- A drain valve is worked by wet gloves in a recess beside a machine's electrical bay. This partition keeps the liquid out of the bay.
- x is measured from the cabinet's left face, z from the bench.
- It stands between the left wall's inner face, x 10, and the recess's back plate, x 95.
- Below is the base floor, top at z 50, with a groove 2 mm deep. Above is the sump floor, underside at z 218. All these neighbours are PVC.
- From z 59 to 191 the left wall is open, and a removable panel closes it with its inner face also at x 10.
- A foam strip 5 mm wide, 3 mm thick and 132 mm long seals the partition to that panel, squeezed to 2 mm.
- Possible splashes of ferric chloride and water.
- 60 a year.

Three edges of this partition can be closed for good, but part of the fourth meets a panel that comes off. PVC resists the splashes and joins to the plates round it by welding and cement. It is routed from 5 mm sheet, which gives the 5 mm foam strip a seat of its full width.

The plate has no holes at all, since any opening would let water from the gloves reach the wiring.

Toward the panel, its edge is set back by 2 mm, exactly the squeezed thickness of the foam. Above and below that notch the edge runs on to the solid wall, where it is welded.

The notch is 132 mm long, like the strip, and ends level with the edges of the wall's opening at z 59 and 191. Its inner corners have the cutter's 2 mm radius, and the ends of the strip are pressed into them. The foam yields: where the panel begins, 1 mm inside the opening's edge, it is squeezed to 1.7 mm instead of 2.

A notch of 136 mm lets the strip lie flat from end to end, but then each corner leaves a quarter-round opening of 2 mm radius between the plate and the solid wall, beyond the end of the strip, and liquid can pass there into the bay.

At the bottom, 2 mm of the plate stand in the base floor's groove and locate it.

The part in build123d (millimetres):

```python
"""Recess side, drawn lying flat: x is the cabinet's x, y is the height above the bench, and the thickness runs along z."""

from build123d import *

CUT = Mode.SUBTRACT
WALL = 10
THIN = 5
THIN_CORNER = 2
HOUSED = 2
GAP = 1  # round the removable panel
BASE_Z = 50
SUMP_Z = 228
PANEL_Z0 = 60
LEFT_PANEL_Z1 = 190
BAY_Z = (BASE_Z - HOUSED, SUMP_Z - WALL)
RECESS_X = 95
FOAM_SET = 2
FOAM_Z = (PANEL_Z0 - GAP, LEFT_PANEL_Z1 + GAP)


def span(u0, u1, v0, v1, r=0, grow=0, mode=Mode.ADD):
    """A rectangle between four edges, in the open sketch."""
    w, h = u1 - u0 + 2 * grow, v1 - v0 + 2 * grow
    with Locations(((u0 + u1) / 2, (v0 + v1) / 2)):
        RectangleRounded(w, h, r + grow, mode=mode) if r else Rectangle(w, h, mode=mode)


with BuildPart() as wall:
    with BuildSketch():
        span(WALL, RECESS_X, *BAY_Z)
        span(0, WALL + FOAM_SET, *FOAM_Z, THIN_CORNER, mode=CUT)  # no longer than the foam strip, which fills its rounded corners
    extrude(amount=THIN)

result = wall.part
```
